Two wiring harnesses run side by side through the hollow waist of a robot and twist as it turns. On each side of the joint they must be held so that the twist stays between the holding points. The same part serves above and below, so 600 are needed a year.

Datum: the waist axis on the mounting face, z away from the joint.

- Three M4 threads at x −30, 0 and 30, y −44.
- The hole for the harnesses has a mouth 49 mm across on the axis, and must stay clear.
- Harnesses 17 mm thick, with their middles at x ±26, y −17.5, are tied with cable ties up to 7.5 mm wide: below the joint these two at z 237; above it these two at z 77, and two more, which lead on to the arms, at z 237.
- Allow a pull of 20 N from each harness, square to the axis.
- Indoors, in a closed housing; no sharp corners near wires.

Both harnesses lie in one plane beside the axis, so one flat upright can hold them. I laser cut it from 3 mm mild steel, bend it once, tumble the edges for the wires' sake and zinc plate it.

Its face stands 26 mm from the axis: 1.5 mm clear of the hole's mouth, and just touching a 17 mm harness at y −17.5. The foot turns away from the hole and takes the three screws.

The upright is 80 mm wide and 249 mm high, which leaves 8 mm above the top slots. The mast above the joint bears the most: with 40 N at each row of ties, its bend sees 40 x (234 + 74) / 123 = 100 MPa, well under the yield of S235. Each tie passes through a pair of slots, 4 x 8 mm and 14 mm apart, so it cannot slide along the mast. The free corners have a 4 mm radius.

The model, in FreeCAD:

```python
"""Tie mast."""

import math
import FreeCAD as App
import Part
from FreeCAD import Vector

CLEARANCE = {2.5: 2.9, 3: 3.4, 4: 4.5, 5: 5.5, 6: 6.6, 8: 9, 16: 18}
MAST_T, MAST_BEND, MAST_WIDTH, MAST_HEIGHT, MAST_FACE, MAST_TOE, MAST_CORNER = 3.04, 3.5, 80, 249, -26, -51, 4
MAST_SCREWS, MAST_SCREW = [(-30, -44), (0, -44), (30, -44)], 4
TIE_ROWS = (77, 237)
TIE_PITCH = 26
TIE_SLOT = (4, 8)
TIE_SPAN = 14


def tie_slots():
    """(x, z) of a mast's slots."""
    return [(post * TIE_PITCH + side * TIE_SPAN / 2, z) for z in TIE_ROWS for post in (-1, 1) for side in (-1, 1)]


def mast_fixing():
    return [Part.makeCylinder(CLEARANCE[MAST_SCREW] / 2, MAST_T, Vector(x, y, 0)) for x, y in MAST_SCREWS]


def mast_profile():
    """The bent sheet's section, at the mast's low x side."""
    x = -MAST_WIDTH / 2
    back = MAST_FACE - MAST_T
    outer = MAST_BEND + MAST_T
    bend_y, bend_z = MAST_FACE - outer, outer
    diagonal = math.sqrt(0.5)

    toe_bottom = Vector(x, MAST_TOE, 0)
    outer_start = Vector(x, bend_y, 0)
    outer_mid = Vector(x, bend_y + outer * diagonal, bend_z - outer * diagonal)
    outer_end = Vector(x, MAST_FACE, bend_z)
    top_face = Vector(x, MAST_FACE, MAST_HEIGHT)
    top_back = Vector(x, back, MAST_HEIGHT)
    inner_start = Vector(x, back, bend_z)
    inner_mid = Vector(x, bend_y + MAST_BEND * diagonal, bend_z - MAST_BEND * diagonal)
    inner_end = Vector(x, bend_y, MAST_T)
    toe_top = Vector(x, MAST_TOE, MAST_T)

    curves = [
        Part.LineSegment(toe_bottom, outer_start),
        Part.Arc(outer_start, outer_mid, outer_end),
        Part.LineSegment(outer_end, top_face),
        Part.LineSegment(top_face, top_back),
        Part.LineSegment(top_back, inner_start),
        Part.Arc(inner_start, inner_mid, inner_end),
        Part.LineSegment(inner_end, toe_top),
        Part.LineSegment(toe_top, toe_bottom),
    ]
    return Part.Face(Part.Wire([c.toShape() for c in curves]))


part = mast_profile().extrude(Vector(MAST_WIDTH, 0, 0))

# The four free corners of the sheet: their edges are as long as it is thick
corners = [e for e in part.Edges if abs(e.Length - MAST_T) < 1e-4]
part = part.makeFillet(MAST_CORNER, corners)

slots = [
    Part.makeBox(TIE_SLOT[0], 4 * MAST_T, TIE_SLOT[1], Vector(x - TIE_SLOT[0] / 2, MAST_FACE - 2 * MAST_T, z - TIE_SLOT[1] / 2))
    for x, z in tie_slots()
]
part = part.cut(slots + mast_fixing())

result = part
Part.show(result)
```
